Keep chips and drips off the upper end of a gauge's spindle, with a cover that comes off by hand. Measured upward from the 9 mm collar it stands on, the bearing bush has an M8 x 0.5 male thread from 1 to 7.1 mm, and a 5.2 mm screw head on the spindle rises until its top is at 19.3 mm; the 3.99 mm spindle pushes in 165 mm³ of air over its 13.2 mm stroke, which must not change the measuring force. Only finger tightening loads the part, at 0 to 40 °C, and the yearly need is 50,000.

A closed tube with an internal thread and a finger grip covers this, and the load is small enough for ABS. It is injection-moulded on a plain tapered core that pulls straight out, then tapped, which saves an unscrewing core in the mould.

The thread bore is 7.4 mm deep, 0.3 mm past the end of the male thread, so the rim seats on the collar. Above it the bore narrows to 5.6 mm, still 0.2 mm clear all round the screw head, and the roof at 19.8 mm leaves 0.5 mm over it.

The base is 10.5 mm across, with eight flutes for the fingers; the tube above is 8.5 mm, tapering to 8. A 1 mm wide groove runs past the thread to a notch 0.3 mm high in the rim. Without this vent the spindle would compress the trapped air and add to the measuring force.

The part in FreeCAD (millimetres):

```python
"""Cap. Its rim stands on the collar at z = 29.4 (CAP_Y); take this off any z here to get the height above the collar."""

import math
import FreeCAD as App
import Part
from FreeCAD import Vector

CAP_Y = 29.4
BUSH_TOP = 36.5
CAP_THREAD = 8
CAP_PITCH = 0.5
CAP_STEP, CAP_TOP, CAP_BASE_D, CAP_GRIP_D, CAP_TUBE_D, CAP_TOP_D = 38.4, 50.2, 10.5, 9.7, 8.5, 8
FLUTES, FLUTE_W, FLUTE_FROM, FLUTE_ANGLE = 8, 1.3, 30.7, 17
HEAD_D = 5.2

CAP_TAP_L, CAP_PILOT_TOP = BUSH_TOP - CAP_Y + 0.3, BUSH_TOP + 1.1

ORIGIN, X, Y, Z = Vector(0, 0, 0), Vector(1, 0, 0), Vector(0, 1, 0), Vector(0, 0, 1)


def turned(points):
    outline = [Vector(r, 0, z) for r, z in points]
    return Part.Face(Part.makePolygon(outline + outline[:1])).revolve(ORIGIN, Z, 360)


def circles(shape, radius):
    return [e for e in shape.Edges if isinstance(e.Curve, Part.Circle) and abs(e.Curve.Radius - radius) < 1e-5]


def cap_moulding():
    pilot, roof = (CAP_THREAD - CAP_PITCH) / 2, CAP_TOP - 1
    bore = turned([(0, CAP_Y), (pilot, CAP_Y), (pilot - 0.08, CAP_PILOT_TOP),
                   (HEAD_D / 2 + 0.33, CAP_PILOT_TOP + 0.2), (HEAD_D / 2 + 0.2, roof), (0, roof)])
    cap = turned([(0, CAP_Y), (CAP_BASE_D / 2, CAP_Y), (CAP_GRIP_D / 2, CAP_STEP),
                  (CAP_TUBE_D / 2, CAP_STEP), (CAP_TOP_D / 2, CAP_TOP), (0, CAP_TOP)])
    cap = cap.makeFillet(0.3, circles(cap, CAP_GRIP_D / 2))  # rim of the grip
    cap = cap.makeFillet(0.4, circles(cap, CAP_BASE_D / 2))
    cap = cap.makeFillet(0.6, circles(cap, CAP_TOP_D / 2))
    cap = cap.cut(bore)

    lean = math.degrees(math.atan((CAP_BASE_D - CAP_GRIP_D) / 2 / (CAP_STEP - CAP_Y)))
    flute = Part.makeCylinder(FLUTE_W / 2, 9)
    flute = flute.makeFillet(0.6, [e for e in flute.Edges if e.BoundBox.ZMax < 0.01])
    flute = flute.rotated(ORIGIN, Y, -lean).translated(Vector(CAP_BASE_D / 2 + 0.25, 0, FLUTE_FROM))
    flutes = [flute.rotated(ORIGIN, Z, FLUTE_ANGLE + i * 360 / FLUTES) for i in range(FLUTES)]
    cap = cap.cut(flutes)

    # A groove past the thread and a notch in the rim vent the air that the spindle displaces
    for reach, height in ((CAP_THREAD / 2 + 0.35, CAP_PILOT_TOP - CAP_Y), (CAP_BASE_D, 0.3)):
        draft = height * math.tan(math.radians(0.6))
        vent = Part.makeWedge(0, 0, -0.5, -0.5 + draft, draft,
                              reach, height, 0.5, 0.5 - draft, reach - draft)
        vent = vent.rotated(ORIGIN, X, 90).translated(Vector(0, 0, CAP_Y))
        cap = cap.cut(vent.rotated(ORIGIN, Z, FLUTE_ANGLE + 180 / FLUTES))
    return cap


tap = Part.makeCylinder(CAP_THREAD / 2, CAP_TAP_L, Vector(0, 0, CAP_Y))

result = cap_moulding().cut(tap)
Part.show(result)
```
